A collar holds each finger of a soft gripper and shields its root. Datum: the collar's rear face, on a 6 mm plastic cap of 32 × 68 mm; origin at the neck's middle, food at -x.

- Finger: neck 17 × 30 mm, flange 23 × 36 × 3.75 mm. The cap's spigot enters 2 mm, and the flange must end 3 mm thick. The neck's gripping face needs 3 mm of air before it.
- M4 × 20 lock screws at y = ±28, with 2 mm of washers, go through cap and collar into an 8 mm rail. The collar slides 10 mm under them, between stops.
- At the inner stop, the opposite finger's half begins at x = -19. A central food stop, 12 mm broad, then reaches x = -10.5, from 8 mm up.
- A 200 N knock toward +x, 23 mm up.
- Fingers are set alike by eye.
- Hot jet wash. 600 a year.

Screw pressure on thin ears and a knock on a slim wall rule out plastic, so this is 6061-T6, milled from both sides and anodised.

The collar is 7 mm thick. A recess 5 mm deep takes the flange, and a 2 mm lip holds it in; less the cap's 2 mm spigot, 3 mm is left for the rubber. The ears are 4.5 mm thick, so the M4 × 20 gets 7.5 mm of thread in the rail. Their slots are 14 mm long, which gives a 4 mm shank exactly 10 mm of travel, and five ticks beside each mark steps of 2.5 mm.

The shield is two walls, 6.5 mm thick and ending 24 mm up, with a 13 mm gap for the food stop. They overhang the oval by 2 mm to leave 3 mm before the finger, so the foot is only 4.5 mm thick. There the knock makes 200 × 16 / (13.5 × 4.5² / 6) = 70 MPa.

CAD program (CadQuery, mm):

```python
"""Bezel. Oval collar that traps the finger's flange, with slotted ears and the split guard before the root."""

import cadquery as cq

LEAD_IN, BREAK = 0.5, 0.3  # chamfers: of pilots, bores and rims; of small holes and thin lands
CLEAR = {3: 3.4, 4: 4.5, 5: 5.5, 6: 6.6}  # ISO 273 medium clearance holes
MODULE_X, TRAVEL = 29, 10  # from the gripper's middle to the collar's at the widest spacing; its adjustment
MODULE_W, MODULE_L, MODULE_R = 32, 68, 12
LOCK_Y = 28
TICKS, TICK_L, TICK_W, TICK_DEPTH = 5, 1.5, 1, 0.3  # beside each slot, to set both fingers alike
BEZEL_T, BEZEL_LIP, EAR_Y, EAR_T = 7, 2, 22, 4.5
WALL_IN, WALL_T, WALL_L, WALL_TOP, WALL_R, WALL_EDGE_R = 11, 6.5, 40, 24, 2, 1.5  # the guard before the finger's root
WALL_GAP, WALL_FOOT = 13, 1  # the food stop passes between its halves
ROOT_T, ROOT_B, ROOT_FACE_R, ROOT_BACK_R = 17, 30, 2, 6  # the finger's neck
LIP_W = 3
ROOT_PLAY = 0.2
LIP_PLAY = 0.3
WALL_X = WALL_IN + WALL_T / 2 - MODULE_X
WALL_HALF = (WALL_L - WALL_GAP) / 2
LOCK_SLOT_L = TRAVEL + 4  # its ends stop the M4 shank
LOCK_SLOTS = [(0, LOCK_Y), (0, -LOCK_Y)]
TICK_PLACES = [(TRAVEL * (k / (TICKS - 1) - 0.5), side * EAR_Y) for side in (1, -1) for k in range(TICKS)]
WALLS = [(WALL_X, side * (WALL_GAP + WALL_HALF) / 2) for side in (1, -1)]
FOOT_T = WALL_X + WALL_T / 2 + MODULE_W / 2  # the part of the guard's thickness that stands on the collar
FEET = [((FOOT_T - MODULE_W) / 2, y) for _, y in WALLS]


def front(z):
    """A face at height z that looks toward the fingertips."""
    return cq.Workplane("XY", origin=(0, 0, z))


def root_shape(grow, height):
    """The finger's neck, grown all round: flat with tight corners at -x, round shouldered at +x."""
    return (
        front(0)
        .rect(ROOT_T + 2 * grow, ROOT_B + 2 * grow)
        .extrude(height)
        .edges("|Z and <X")
        .fillet(ROOT_FACE_R + grow)
        .edges("|Z and >X")
        .fillet(ROOT_BACK_R + grow)
    )


bezel = (
    front(0)
    .rect(MODULE_W, MODULE_L)
    .extrude(EAR_T)
    .edges("|Z")
    .fillet(MODULE_R)
    .union(front(EAR_T).rect(MODULE_W, 2 * EAR_Y).extrude(BEZEL_T - EAR_T))
    .cut(root_shape(LIP_W + LIP_PLAY, BEZEL_T - BEZEL_LIP))
    .cut(root_shape(ROOT_PLAY, BEZEL_T))
)

seat = bezel.faces("|Z").faces(">Z[-2]").val()
bezel = bezel.newObject(seat.innerWires()[0].Edges()).chamfer(LEAD_IN)
top = bezel.faces(">Z").val()
bezel = bezel.newObject(top.innerWires()[0].Edges()).chamfer(LEAD_IN)  # the neck swells against this edge
bottom = bezel.faces("<Z").val()
bezel = bezel.newObject(bottom.innerWires()[0].Edges()).chamfer(BREAK)

walls = (
    front(BEZEL_T + WALL_FOOT)
    .pushPoints(WALLS)
    .rect(WALL_T, WALL_HALF)
    .extrude(WALL_TOP - BEZEL_T - WALL_FOOT)
    .edges("|Z")
    .fillet(WALL_R)
    .faces(">Z")
    .edges()
    .fillet(WALL_EDGE_R)
)
feet = (
    front(BEZEL_T)
    .pushPoints(FEET)
    .rect(FOOT_T, WALL_HALF)
    .extrude(WALL_FOOT)
    .edges("|Z and >X")
    .fillet(WALL_R)
)
lock_slots = front(0).pushPoints(LOCK_SLOTS).slot2D(LOCK_SLOT_L, CLEAR[4]).extrude(EAR_T)
ticks = (
    front(BEZEL_T)
    .pushPoints(TICK_PLACES)
    .slot2D(2 * TICK_L + TICK_W, TICK_W, 90)
    .extrude(-TICK_DEPTH)
)

result = bezel.union(feet).union(walls).cut(lock_slots).cut(ticks)
```
